A gloved hand opens and shuts a small vacuum valve with this part, about eight turns each way.

- It grips a knurled brass cup, 20 mm in diameter and 20 mm long, whose open end is flush with the part's lower end. That end is the datum.
- Two M5 set screws, 8 mm long, enter the cup from the side 5 mm above the datum, 90° apart. They must be reached with a hexagon key.
- The valve's bonnet lies 15 mm below the datum when shut. It has four cap screws on a 50.8 mm circle, to be undone with an L-shaped key while this part stays on.
- Stay within 70 mm diameter and 38 mm above the datum.
- A hand may force it with 60 N at the rim.
- It may reach 120 °C and should feel cooler than metal.

3,000 a year are needed, and the budget allows one shaping tool.

Phenolic (bakelite) stands 120 °C, conducts little heat and moulds straight round the brass cup, so nothing has to be pressed or glued.

The rim is 60 mm across with eight flutes, 3 mm deep, for a glove. 60 N at 30 mm gives 1.8 N·m. At the cup that is 180 N over π × 20 × 20 = 1,257 mm², or 0.14 MPa, so the knurl has an easy job.

The rim sits on a hub 19 mm long and 30.5 mm across. This leaves 15 + 19 = 34 mm above the bonnet, and 10 mm beside the hub, for an L-shaped key on the cap screws.

The mould sets the rest. Sides have 1° of draft. A ring 7 mm wide and 6 mm deep is cored from the underside to thin the rim. Two drafted side cores form the holes for the set screws, which then end below the hub's surface. The top is slightly domed, 34 mm above the datum, with 0.8 mm edges.

CAD program (build123d, mm):

```python
"""Handwheel."""

from math import radians, tan
from build123d import *

JOURNAL_D = 8.5
HUB_D = 30.5
HUB_H = 19
WHEEL_D, RIM_H, DOME_H, WHEEL_R = 60, 10.5, 4.5, 0.8
FLUTES, FLUTE_D, FLUTE_DEPTH = 8, 14, 3
SET_D = 5
SET_H = 5
SET_ANGLES = (0, -90)
HOLLOW_D, HOLLOW_W, HOLLOW_H = 40, 7, 6  # ring cored from the underside
INSERT_D = 20
INSERT_L = 20
DRAFT = 1
LEAN = tan(radians(DRAFT))
UP = (Align.CENTER, Align.CENTER, Align.MIN)


def half_section(*corners):
    """A sketch to revolve about z, from (diameter, z) corners."""
    with BuildSketch(Plane.XZ) as sketch:
        Polygon(*[(d / 2, z) for d, z in corners], align=None)
    return sketch.sketch


def rims(part, d):
    """The circular edges of that diameter, lowest first."""
    return part.edges().filter_by(GeomType.CIRCLE).filter_by(lambda e: abs(2 * e.radius - d) < 1e-3).sort_by(Axis.Z)


def set_screw_planes(radius):
    """A plane at that radius on each set screw's axis, facing out, measured from the hub's end."""
    return [Plane(Rot(Z=angle) * Pos(radius, 0, SET_H) * Rot(Y=90)) for angle in SET_ANGLES]


def wheel_form():
    top = HUB_H + RIM_H + DOME_H
    with BuildPart() as part:
        with BuildSketch(Plane.XY.offset(HUB_H)):
            Circle(WHEEL_D / 2)
            with PolarLocations(WHEEL_D / 2 - FLUTE_DEPTH + FLUTE_D / 2, FLUTES):
                Circle(FLUTE_D / 2, mode=Mode.SUBTRACT)
        extrude(amount=RIM_H + 2 * DOME_H, taper=DRAFT)
        crown = (WHEEL_D**2 / 4 + DOME_H**2) / (2 * DOME_H)
        with Locations((0, 0, top - crown)):
            Sphere(crown, rotation=(0, 90, 0), mode=Mode.INTERSECT)
        fillet(part.faces().filter_by(GeomType.SPHERE).edges(), WHEEL_R)
        Cone(HUB_D / 2, HUB_D / 2 + HUB_H * LEAN, HUB_H, align=UP)
        fillet(rims(part, HUB_D), WHEEL_R)
        root = HOLLOW_W - 4 * HOLLOW_H * LEAN
        revolve(half_section((HOLLOW_D - HOLLOW_W, HUB_H), (HOLLOW_D + HOLLOW_W, HUB_H),
                             (HOLLOW_D + root, HUB_H + HOLLOW_H), (HOLLOW_D - root, HUB_H + HOLLOW_H)), mode=Mode.SUBTRACT)
        fillet([*rims(part, HOLLOW_D + root), *rims(part, HOLLOW_D - root)], 2 * WHEEL_R)
    return part.part


def core_pins():
    """The drafted holes through the hub, over the set screws."""
    return [Solid.make_cone(SET_D / 2, SET_D / 2 + WHEEL_D * LEAN / 2, WHEEL_D, plane) for plane in set_screw_planes(JOURNAL_D / 2)]


with BuildPart() as part:
    add(wheel_form())
    Cylinder(INSERT_D / 2, INSERT_L, align=UP, mode=Mode.SUBTRACT)
    add(core_pins(), mode=Mode.SUBTRACT)

result = part.part
```
